Something has to stop a winch shaft from sliding out of its outboard bearing toward the motor.

The datum is the end face of the shaft's bronze journal, 29.4 mm in diameter, with an 8.5 mm hole through it. The nylon bearing round it has a 30 mm bore and a 41 mm rim, and its face lies 0.5 mm inboard of the datum. An M8 x 30 hexagon screw with a 2 mm spring washer, 14.8 mm across, goes into the shaft. The shaft's tapped hole starts 2 mm inboard of the datum and is 27 mm deep.

The rotor weighs about 15 kg, and a pitching boat can put up to its weight, 150 N, on this part as it turns against the nylon. It is exposed on the outside of the winch, in salt spray. One per winch: 250 a year.

A plain disc, clamped to the journal's face, is enough for 150 N. It is 316 stainless for the spray, parted from bar and faced, then tumbled and passivated.

At 35 mm across it overlaps the bearing's 30 mm bore by 2.5 mm all round. With the screw's play and the journal's, about 2 mm still remains on the worst side. It also stays inside the bearing's 41 mm rim.

The disc is 4 mm thick. With the spring washer and the 2 mm of journal, that leaves 30 - 8 = 22 mm of screw in the shaft, 5 mm clear of the hole's bottom.

The 8.5 mm hole clears the M8 screw. Only the outer edge has a 1 mm chamfer, where hands and ropes may touch it; the face toward the nylon keeps its full width.

CAD program (CadQuery, mm):

```python
"""End washer."""

import cadquery as cq

END_WASHER_D, END_WASHER_T, SCREW_HOLE = 35, 4, 8.5

result = (
    cq.Workplane("XY")
    .circle(END_WASHER_D / 2)
    .extrude(END_WASHER_T)
    .faces(">Z")
    .edges()
    .chamfer(1)
    .faces(">Z")
    .workplane(origin=(0, 0, END_WASHER_T))
    .hole(SCREW_HOLE)
)
```
